Grip decides whether this toy climbs or slides: suction presses it to a painted wall or glass, and two tyres drive it upward.

- Rim: 13.5 mm in diameter and 4 mm wide, with a bead round its middle, 0.4 mm high and 1 mm wide.
- The axle must run 8 mm above the wall.
- Leg stems near the wheel leave 8.8 mm of radius from the axle.
- Each tyre is pressed on with 1.2 N and must pass on 0.56 N along the wall.
- It must not turn or creep off the rim, and must be fitted by hand without glue.
- It should leave no marks on paint.
- Indoor dust; 200,000 a year, two to a toy.

The tyre needs a friction of 0.56 / 1.2, or about 0.47, on paint and glass. Soft silicone should give that on a clean surface and doesn't mark; dust will lower it, so it has to be tested on real walls.

An outside diameter of 16 mm puts the axle at about 8 mm. Stretched on the rim, the ring grows by some 0.1 mm in radius, which leaves 0.7 mm to the leg stems. As moulded it is 1.4 mm thick. The edges are rounded to 0.5 mm.

The bore is 13.2 mm, so the ring is stretched 0.3 mm, about 2%, and grips the rim without glue. A groove inside, 1 mm wide, takes the bead and stops sideways creep. The groove is an undercut, but silicone is soft enough to be stripped off a beaded core. The mould parts round the middle of the tread.

The model, in build123d:

```python
"""Tyre."""

from build123d import *

TYRE_D, RIM_D, BEAD = 16, 13.5, (0.4, 1)  # BEAD, which keeps the tyre on: height, width
WHEEL_X = (21, 25)
TYRE_GRIP = 0.3


def upright(at, zs, d, mode=Mode.ADD):
    with Locations((*at, sum(zs) / 2)):
        Cylinder(d / 2, abs(zs[1] - zs[0]), mode=mode)


def about(middle, size):
    return middle - size / 2, middle + size / 2


width = WHEEL_X[1] - WHEEL_X[0]
with BuildPart() as tyre:
    upright((0, 0), (0, width), TYRE_D)
    fillet(tyre.edges().filter_by(GeomType.CIRCLE), 0.5)
    upright((0, 0), (0, width), RIM_D - TYRE_GRIP, Mode.SUBTRACT)
    upright((0, 0), about(width / 2, BEAD[1]), RIM_D + 2 * BEAD[0] - TYRE_GRIP, Mode.SUBTRACT)

result = tyre.part
```
